The lift cylinder of a forklift pushes up the inner mast through this member, which also joins the tops of its two rails.

Datum: x forward from the rails' rear faces, y from the centre, z from the rails' top ends.

- Rails: rear flanges at x = 0 to 16, |y| = 277 to 332.
- Ram head: 80 x 80 mm, top at z = -30, centred at x = 42, four M8 screws at ±30, ±30. Thrust up to 43 kN.
- Two lugs for the chain sheaves are welded on from below at z = -30: x = -74 to 9, |y| = 252 to 277. They take the thrust back down.
- A pulley lug likewise: x = -6 to 39, y = 86 to 101.
- The sheaves' tops are at z = -39, and the chains that run over them reach z = -36.
- The fork backrest passes in front at x = 140.
- 150 a year, indoors.

This is a beam pushed up in the middle and held down near its ends. A flat plate gives the ram a seat, the lugs a face to weld to and the rails a tie, so I laser-cut it from 30 mm S355 and tap the four M8 holes. Its top is level with the rails.

Between the lugs' middles the span is 529 mm. At 43 kN the middle sees 43 x 0.529 / 4 = 5.7 kN·m. The plate is 163 mm deep in x there: 5,700,000 / (163 x 30² / 6) = 233 MPa, at the edge of mild steel but not of S355.

Outward the bending falls, so the front edge steps back in a curve to about 99 mm of depth, still covering the pulley lug. There, 122 mm from the centre, the bending is 21.5 x (264.5 - 122) = 3,060 N·m, or 206 MPa. The ram also pushes 75 mm ahead of the lugs' middles, which twists each half of the plate with 21.5 x 75 = 1,600 N·m: 1,600,000 / (0.27 x 99 x 30²) = 67 MPa of shear. Together they make √(206² + 3 x 67²) = 236 MPa, against the 345 MPa at which S355 of this thickness yields. The front ends at x = 87, 53 mm short of the backrest. At each end a notch fits round the rail's rear flange, so that it can be welded on two sides.

CAD program (build123d, mm):

```python
"""Crosshead. Here the rails' rear faces are at x = 1031, and z = 0 is the plate's underside, 30 below the rails' top ends."""

from build123d import *

X, Y, Z = Vector(1, 0, 0), Vector(0, 1, 0), Vector(0, 0, 1)
ADD = Mode.ADD
CUT = Mode.SUBTRACT
SIDES = (-1, 1)  # right, left
MAST_L = 1940
FLANGE_W = 55
FLANGE_T = 16
WEB_W = 80
INNER_X, INNER_Y, INNER_Z = 1087, 304.5, 80
MAST_HALF = WEB_W / 2 + FLANGE_T
HEAD_Z, HEAD_TOP = 1990, INNER_Z + MAST_L
RAM_X = 1073
RAM_SCREW = 30
RAM_SCREWS = [(a * RAM_SCREW, b * RAM_SCREW) for a in SIDES for b in SIDES]


def at(point, up=Z, x=None):
    """A place: its z axis points up, its x axis along x."""
    up = Vector(up)
    return Plane(Vector(point), x_dir=x or (Y if abs(up.X) > 0.9 else X - up * up.X), z_dir=up).location


def both_sides(half):
    """An outline that is symmetric about y = 0, from its left half."""
    return half + [(p[0], -p[1], *p[2:]) for p in reversed(half)]


def outline(plane, points):
    """A polygon; a third number rounds that corner."""
    with BuildSketch(plane) as shape:
        Polygon(*[p[:2] for p in points], align=None)
        for p in points:
            if len(p) > 2:
                fillet(shape.vertices().sort_by_distance((p[0], p[1], 0))[0], p[2])
    return shape.sketch


def raised(plane, points, start, end, mode=ADD):
    extrude(outline(plane.offset(start), points), end - start, dir=plane.z_dir, mode=mode)


def upward(points, z0, z1, mode=ADD):
    """Extrudes an outline in x, y."""
    raised(Plane.XY, points, z0, z1, mode)


def sink(points, out, section):
    tool = Solid.revolve(Face(Wire.make_polygon([(r, 0, z) for r, z in section])), 360, Axis.Z)
    add([at(p, out) * tool for p in points], mode=CUT)


def holes(points, out, d, depth):
    """Plain holes, from a face that looks along out."""
    sink(points, out, [(0, 0), (d / 2, 0), (d / 2, -depth), (0, -depth)])


rear, tip = INNER_X - MAST_HALF, INNER_Y - FLANGE_W / 2
with BuildPart() as part:
    upward(both_sides([(955, 283), (985, 312), (rear, 312), (rear, tip), (rear + FLANGE_T, tip), (rear + FLANGE_T, 262), (1054, 122, 60), (1118, 50, 30)]), 0, HEAD_TOP - HEAD_Z)
    holes([(RAM_X + x, y, 0) for x, y in RAM_SCREWS], -Z, 8, HEAD_TOP - HEAD_Z)

result = part.part
```
